- Closes the cable entry in the floor of a battery cabinet. The installer takes it off and drills it for the conduits or glands of that site, or leaves it blank if the cables arrive elsewhere.
- The entry is 150 × 50 mm with corners of radius 5, in a flat steel floor. Measured from its centre, four M5 threads lie at (±86, ±22).
- Expected cables: three of 70 mm² and an earth.
- Live terminals stand inside, so the closed entry must keep out a test finger.
- Indoors, 0 to 40 °C, up to 95% humidity.
- One in each cabinet, 1,000 a year.

What the installer needs here is a blank that comes off easily and can be drilled anywhere over the opening. A flat plate does that, with nothing folded or welded on to get in a hole saw's way.

It is laser cut from 2 mm galvanised sheet and deburred. Paint would be broken by every hole drilled on site; zinc goes on protecting the steel beside a fresh cut in damp air.

At 190 × 70 the plate laps the entry by 20 at each end and by 10 along each side, so no gap is left for a finger. The four holes are 5.5 for M5 and lie 9 from the ends. They sit outside the opening, which leaves its full 150 × 50 for conduits.

CAD program (CadQuery, mm):

```python
"""Deck gland plate."""

import cadquery as cq

FRAME_T = 2
M5 = 5
CLEAR = {M5: 5.5}  # ISO 273 medium
GLAND_PLATE, GLAND_R = (190, 70), 4
GLAND_HOLES = (172, 44)

result = (
    cq.Workplane("XY")
    .rect(*GLAND_PLATE)
    .extrude(FRAME_T)
    .edges("|Z")
    .fillet(GLAND_R)
    .faces(">Z")
    .workplane(origin=(0, 0, FRAME_T))
    .rect(*GLAND_HOLES, forConstruction=True)
    .vertices()
    .hole(CLEAR[M5])
)
```
